An electrical box of about 6.5 kg hangs in the top of a portable tube cage. The panel that holds it there is still to be designed.

Coordinates start at the middle of the cage's top, x to the right, y to the rear. Two 22 mm tubes run along x at y ±150, with pilot holes for 4.8 mm tapping screws at x -230.75 and -29.75. A 22 mm post is welded under the rear tube at x -107. The next panel begins at x -9.5; on the left the cage goes on to x -305.

The box is 217 x 252 mm, centred at x -130. It is lowered through the panel until its collar, 232 x 274 mm and centred at x -134, lies on top with a foam gasket between. The collar has four M4 threads at x -200 and -60, y ±131, reached from below. The lid's hinges send four M3 studs down at x -243.5, y ±78 and ±114.

Rain must not get in beside the box, and box, panel and cage must be joined electrically. We build 1,200 stations a year, each with one such panel.

Most of this panel is opening: 218 x 253 mm, so the box drops in with 0.5 mm on every side. Strips of 11 and 10.5 mm remain left and right. They give the gasket a flat bed, and the left one has the 3.4 mm holes for the hinge studs.

The weight hardly bends it. The four collar screws sit 19 mm from the tubes' axes and carry 16 N each, which gives 16 MPa in a 50 mm strip of the 1.5 mm sheet (304 N mm over 18.8 mm³). Their heads still clear the tubes by over 5 mm.

Front and rear edges fold 26 mm down over the tubes. That stiffens the frame round the opening and locates it with 0.3 mm of play. The rear fold passes the post just as closely, so the post's weld must be ground flush behind it. A 10 mm inside radius lets the sheet sit down on the 22 mm tubes.

DC01 is laser cut and folded, then powder coated. The 6 mm panel screw holes reach into the bends and are drilled afterwards. All screw seats stay bare, to carry the earth connection.

CAD program (OpenSCAD, mm):

```openscad
// Box panel. x = 0 is the panel's middle, which lies at x -130.25 in the cage.

$fn = 96;

eps = 0.01;
BOTH = [-1, 1];
M3_HOLE = 3.4;
M4_HOLE = 4.5;
TUBE = 22;
HOOP_Y = 150;
PANEL_T = 1.5;
PANEL_W = 239.5;
PANEL_BEND = 10;
SKIRT = 26;
PANEL_HALF = HOOP_Y + TUBE / 2 + 0.3;
LEFT_X = -130.25;
PANEL_SCREW_X = 100.5;
PANEL_SCREW_D = 6;
BOX_X = -130;
BOX_W = 217;
BOX_D = 252;
COLLAR_SCREW_X = 70;
COLLAR_SCREW_Y = 131;
COLLAR_SCREWS = [for (a = BOTH, b = BOTH) [a * COLLAR_SCREW_X, b * COLLAR_SCREW_Y]];
LID_X = -5;
LID_W = 226;
KNUCKLE = 4;
HINGE_Y = 96;
HINGE_HOLE = 8.5;
HINGE_PITCH = 18;
HINGE_X = LID_X - LID_W / 2 - KNUCKLE;
HINGE_STUDS = [for (a = BOTH, b = BOTH) [HINGE_X + HINGE_HOLE, a * HINGE_Y + b * HINGE_PITCH]];

module rounded_rectangle(width, height, r) {
    offset(r = r)
        square([width - 2 * r, height - 2 * r], center = true);
}

// A folded U of outside width and height, its back on the x axis and its legs down.
module u_section(width, height, t, r) {
    intersection() {
        translate([0, -height - r])
            difference() {
                rounded_rectangle(width, 2 * (height + r), r + t);
                rounded_rectangle(width - 2 * t, 2 * (height + r - t), r);
            }
        square([width + 2, 2 * height], center = true);
    }
}

// Its underside is z = 0; both skirts wrap over the top tubes.
module top_panel() {
    translate([0, 0, PANEL_T])
        rotate([90, 0, 90])
            linear_extrude(height = PANEL_W, center = true)
                u_section(2 * (PANEL_HALF + PANEL_T), SKIRT + PANEL_T, PANEL_T, PANEL_BEND);
}

module folded_box_panel() {
    difference() {
        top_panel();
        translate([BOX_X - LEFT_X, 0, -eps])
            linear_extrude(height = PANEL_T + 2 * eps) {
                rounded_rectangle(BOX_W + 1, BOX_D + 1, 1);
                for (p = COLLAR_SCREWS)
                    translate(p) circle(d = M4_HOLE);
                for (p = HINGE_STUDS)
                    translate(p) circle(d = M3_HOLE);
            }
    }
}

difference() {
    folded_box_panel();
    // panel screws
    for (a = BOTH, b = BOTH)
        translate([a * PANEL_SCREW_X, b * HOOP_Y, -0.5])
            cylinder(d = PANEL_SCREW_D, h = PANEL_T + 0.5 + eps);
}
```
